The electronics of an uncrewed spraying aircraft sit in its nose, under an opening in the domed upper shell. The ground crew wants to see in without opening it, and to open it without tools. Design the pane.

Datum: a plane sloping down 40° towards the nose, with its origin on the middle line.

- Opening: about 604 mm wide, and on the middle line from 330 mm below the origin to 316 mm above it, along the slope.
- Seal: hollow rubber, on the shell from 2 to 17 mm outside the opening's edge. Shut, the pane's inside stands 4 mm off the shell and follows its shape.
- Hinge: a bar 243 mm long, bonded inside the upper edge; the pane lifts 55°.
- Latches: one on each flank, 264 mm down the slope and about 42 mm below the plane, each with an 18 mm barrel.
- Sun, rain, crop chemicals; 12 a year.

Seeing in calls for a clear plastic that can be formed to a dome and lives in the sun. Tinted acrylic does both. Its weak spot is the crop chemicals: solvents in undiluted concentrates craze it, so splashes must be rinsed off with water at once. At twelve a year it is vacuum formed over a simple mould and trimmed on the router.

I use 3 mm sheet. It thins as it is drawn over the mould, most on the flanks, so the formed pane is somewhat thinner and softer there than the model's even 3 mm. The inside follows the shell at a distance of 4 mm, to press the seal all round. Along the flanks and the front edge the pane can spring away and may only just touch, so I want that tried with a strip of paper. The outline runs 22 mm past the opening. That covers the seal, which ends at 17 mm, and leaves a 5 mm lip beyond it to shed rain, except on the flanks, where the flat described below takes part of it.

Two 19 mm holes, drilled square to the surface on the flanks, take the latch barrels with 0.5 mm all round.

A domed pane has nothing to stand on while it is trimmed. I therefore cut the lowest part of the rim along one plane, parallel to the datum and 116 mm below it. This narrow flat lets the pane sit on the router's table. It lies on both flanks and shortens the lip there: at worst the pane's outside ends about 2 mm beyond the seal, and its inside about 1 mm short of the seal's outer edge. That still leaves some 14 of the seal's 15 mm under the pane.

The model, in build123d:

```python
"""Canopy. It lies in its own plane, crown up."""

import functools
from build123d import *

SKIN_ROWS = [
    (-1330, (70, 420), (62, 450), (54, 470), (45, 485), (35, 495), (24, 502), (12, 507), (0, 510)),
    (-1255, (110, 480), (100, 560), (88, 620), (74, 660), (58, 690), (42, 712), (22, 726), (0, 730)),
    (-1170, (170, 520), (160, 640), (142, 720), (120, 765), (96, 795), (72, 818), (38, 834), (0, 840)),
    (-1020, (290, 540), (275, 680), (245, 770), (212, 820), (184, 860), (152, 905), (84, 934), (0, 942)),
    (-860, (375, 550), (360, 700), (322, 785), (272, 850), (250, 915), (222, 990), (124, 1036), (0, 1046)),
    (-700, (450, 560), (436, 720), (402, 820), (326, 895), (300, 1000), (272, 1120), (152, 1202), (0, 1220)),
    (-520, (520, 560), (512, 750), (496, 925), (392, 1010), (328, 1120), (300, 1262), (168, 1366), (0, 1388)),
    (-320, (570, 560), (564, 760), (556, 950), (456, 1085), (366, 1210), (326, 1366), (180, 1484), (0, 1508)),
    (-90, (584, 560), (578, 760), (572, 950), (470, 1100), (384, 1238), (336, 1402), (186, 1526), (0, 1548)),
    (150, (584, 560), (578, 760), (572, 960), (476, 1110), (390, 1244), (336, 1400), (186, 1518), (0, 1540)),
    (390, (578, 560), (572, 760), (564, 955), (470, 1100), (384, 1220), (322, 1355), (178, 1458), (0, 1478)),
    (610, (530, 560), (522, 750), (508, 920), (430, 1040), (352, 1140), (286, 1250), (156, 1332), (0, 1348)),
    (800, (430, 550), (420, 720), (400, 850), (346, 940), (286, 1015), (224, 1090), (122, 1146), (0, 1158)),
    (940, (300, 520), (288, 650), (268, 745), (234, 810), (194, 860), (146, 904), (78, 936), (0, 944)),
    (1030, (180, 470), (170, 530), (156, 575), (136, 610), (112, 636), (82, 658), (44, 672), (0, 676)),
    (1100, (100, 360), (92, 385), (82, 405), (70, 420), (56, 432), (40, 441), (20, 447), (0, 450)),
]
BELLY_Z = 688
BELLY_ROWS = [
    (-1400, (520, 890), (430, 878), (340, 866), (250, 852), (160, 840), (80, 828), (0, 822)),
    (-1270, (560, 862), (465, 850), (370, 838), (275, 822), (180, 806), (90, 794), (0, 788)),
    (-1140, (620, 836), (520, 822), (420, 804), (320, 786), (220, 770), (110, 754), (0, 746)),
    (-1000, (680, 800), (580, 786), (480, 770), (380, 752), (280, 742), (140, 716), (0, 710)),
    (-880, (720, 770), (620, 748), (520, 726), (430, 706), (330, 696), (160, BELLY_Z), (0, BELLY_Z)),
    *[(y, (720, 775), (630, 742), (545, 704), (450, BELLY_Z), (340, BELLY_Z), (170, BELLY_Z), (0, BELLY_Z)) for y in (-760, -600, -380, -120, 140, 380, 580, 740)],
    (880, (720, 790), (630, 760), (545, 730), (450, 716), (340, 710), (170, 702), (0, 700)),
    (1030, (720, 810), (630, 786), (545, 760), (450, 746), (340, 738), (170, 728), (0, 726)),
    (1180, (720, 850), (630, 826), (545, 800), (450, 786), (340, 778), (170, 768), (0, 766)),
]
PANE_WALL = 3
CANOPY_AT, CANOPY_SLOPE = (0, -640, 1240), 40
CANOPY_LINE = [(0, -346, 250), (212, -392, 110), (300, -125, 500), (328, 150, 260), (275, 315, 95), (0, 343, 900)]  # right half
CANOPY_SEAL = 4
CANOPY_FLAT = -116
LATCH_HOLE = 19
CANOPY_LATCH_SPOT = (-815, 1038)
SIDES = (1, -1)


def outline(points, plane=Plane.XY):
    """Sketch of a closed polygon of (u, v) or (u, v, corner radius)."""
    with BuildSketch(plane) as sketch:
        with BuildLine():
            Polyline(*[p[:2] for p in points], close=True)
        make_face()
        for u, v, radius in [p for p in points if len(p) == 3]:
            fillet(sketch.vertices().sort_by_distance((u, v, 0))[0], radius)
    return sketch.sketch


def both_halves(half):
    """A right half outline, completed by its mirror image."""
    return half + [(-p[0], *p[1:]) for p in reversed(half) if p[0]]


def blend(points, t):
    """Point at t (0 to 1) of the smooth cubic curve that a row of control points spans."""
    s = t * (len(points) - 3)
    k = min(max(int(s), 0), len(points) - 4)
    f = s - k
    weights = ((1 - f) ** 3, 3 * f**3 - 6 * f * f + 4, -3 * f**3 + 3 * f * f + 3 * f + 1, f**3)
    return tuple(sum(w * p[i] for w, p in zip(weights, points[k:])) / 6 for i in range(3))


NETS = {name: [[(side * x, y, z) for x, z in both_halves(half)] for y, *half in rows] for name, rows, side in (("cabin", SKIN_ROWS, 1), ("belly", BELLY_ROWS, -1))}


@functools.cache
def stringer(net, v):
    return [blend(row, v) for row in NETS[net]]


@functools.cache
def surface(net, u, v):
    """Point and outward normal of a styling net; u runs from nose to tail, v across."""
    def at(a, b):
        return Vector(blend(stringer(net, b), a))
    step = 0.0001
    return at(u, v), (at(u, v + step) - at(u, v - step)).cross(at(u - step, v) - at(u + step, v)).normalized()


@functools.cache
def skin(out=0.0, net="cabin"):
    """The cabin or the belly as one lofted solid, grown by out."""
    stations, spans, run_out = (52, 48, 2) if net == "cabin" else (39, 30, 0)
    sections = []
    for i in range(stations + 1):
        points = [point + normal * out for point, normal in (surface(net, i / stations, j / spans) for j in range(-run_out, spans + run_out + 1))]
        if i in (0, stations):
            points = [Vector(p.X, points[len(points) // 2].Y, p.Z) for p in points]
        sections.append(Wire([Edge.make_spline(points, parameters=list(range(len(points)))), Edge.make_line(points[-1], points[0])]))
    return Solid.make_loft(sections)


def root(miss, low, high):
    for _ in range(30):
        middle = (low + high) / 2
        low, high = (middle, high) if miss(middle) < 0 else (low, middle)
    return middle


@functools.cache
def spot(y, z, out=0.0, side=1):
    """Tangent plane of the cabin's flank at y and z, lifted by out; its x points down the slope."""
    u = root(lambda t: surface("cabin", t, 0.5)[0].Y - y, 0, 1)
    point, normal = surface("cabin", u, root(lambda t: surface("cabin", u, t)[0].Z - z, 0, 0.5))
    point, normal = (Vector(side * p.X, p.Y, p.Z) for p in (point, normal))
    return Plane(point + normal * out, x_dir=normal * normal.Z - Vector(0, 0, 1), z_dir=normal)


CANOPY_PLANE = Plane(CANOPY_AT, x_dir=(1, 0, 0), z_dir=Vector(0, 0, 1).rotate(Axis.X, CANOPY_SLOPE))

stand = CANOPY_PLANE.location.inverse()
with BuildPart() as canopy:
    extrude(outline(both_halves(CANOPY_LINE), Plane.XY.offset(CANOPY_FLAT)), 260, dir=(0, 0, 1))
    add(stand * skin(CANOPY_SEAL + PANE_WALL), mode=Mode.INTERSECT)
    add(stand * skin(CANOPY_SEAL), mode=Mode.SUBTRACT)
    with Locations(*[stand * spot(*CANOPY_LATCH_SPOT, CANOPY_SEAL, side).location for side in SIDES]):
        Cylinder(LATCH_HOLE / 2, 20, mode=Mode.SUBTRACT)

result = canopy.part
```
